Each road wheel of a tracked robot has a coil-over damper, and this part carries the damper's upper eye on the hull wall.

Requirements, measured outward from the wall's outer face:
- The wall is 8 mm of weldable structural steel and may be drilled.
- The eye has a bore of 16.05 mm, is 19.8 mm wide and is centred 27 mm out. Its bore has 1.6 mm chamfers. It rocks about 11° and must come off for service.
- The damper's spring seat starts 18 mm from the eye's axis and reaches in to 4 mm from the wall, so nothing between wall and eye may be larger than that allows.
- Load: up to 9 kN across the axis when the laden machine lands hard.
- Outdoors, in mud and water.
- 480 a year.

I make boss and journal one piece, so that no screw carries the damper's load. The eye's centre is 10 mm from the shoulder. 9 kN there gives 90 N m, and on a 15.97 mm journal that is 225 MPa. S355 bears it and still welds to the wall without special care.

A 1.6 mm radius eases the corner under the journal and fits inside the eye's chamfer. The boss behind it is 32 mm across and 17 mm long, which leaves 2 mm to the spring seat. At the wall 9 kN gives 243 N m, and the stress in the boss falls to about 75 MPa. The weld has less section: a 4 mm fillet all round, 2.8 mm in the throat, bears about 110 MPa. That is still safe in S355, and a fillet of this size stays clear of the spring seat.

It is turned from bright bar. A 12 mm spigot, 6 mm long, drops into a hole in the wall and places the boss for welding. The journal is 20 mm long, 0.2 mm more than the eye, and its end is tapped M8 for a screw and washer that only keep the eye on.

The part in build123d (millimetres):

```python
"""Damper boss. One piece with the journal of the damper's upper eye; the screw in its end only keeps the eye on."""

import math
from build123d import *

HULL_HALF = 220
EYE_D = 16
EYE_W = 20
EYE_FILLET = 1.6
DAMPER_BOSS_D = 32
DAMPER_X = 247
COARSE = {3: 0.5, 4: 0.7, 5: 0.8, 6: 1, 8: 1.25, 10: 1.5, 12: 1.75, 16: 2}
CUT = Mode.SUBTRACT


def tan(degrees):
    return math.tan(math.radians(degrees))


def half_section(*points):
    """The section of a round piece as (diameter, z); a third number chamfers that corner."""
    corners = [Vector(p[0] / 2, 0, p[1]) for p in points]
    outline = []
    for k, (corner, point) in enumerate(zip(corners, points)):
        neighbours = (corners[k - 1], corners[(k + 1) % len(corners)])
        outline += [corner + (n - corner).normalized() * point[2] for n in neighbours] if len(point) > 2 else [corner]
    return Face(Wire.make_polygon(outline))


def turn(*points, mode=Mode.ADD):
    revolve(half_section(*points), Axis.Z, mode=mode)


def tapped(diameter, depth, places):
    """Blind threads below each place, with the tap's run-out and the drill's point."""
    core, end = diameter - COARSE[diameter], -depth - 2 * COARSE[diameter]
    hole = Solid.revolve(half_section((0, 1), (diameter, 1), (diameter, -depth), (core, -depth), (core, end), (0, end - core / 2 / tan(59))), 360, Axis.Z)
    with Locations(*places):
        add(hole, mode=CUT)


def round_shoulder(builder, diameter, z, radius):
    """Rounds the corner in which a journal leaves its collar."""
    fillet([e for e in builder.edges().filter_by(GeomType.CIRCLE) if abs(2 * e.radius - diameter) < 0.01 and abs(e.arc_center.Z - z) < 0.01], radius)


length, journal = DAMPER_X - EYE_W / 2 - HULL_HALF, EYE_D - 0.03
with BuildPart() as boss:
    turn((0, -6), (12, -6, 0.5), (12, 0), (DAMPER_BOSS_D, 0), (DAMPER_BOSS_D, length, 0.5), (journal, length), (journal, length + EYE_W, 0.5), (0, length + EYE_W))
    round_shoulder(boss, journal, length, EYE_FILLET)
    tapped(8, 16, [(0, 0, length + EYE_W)])

result = boss.part
```
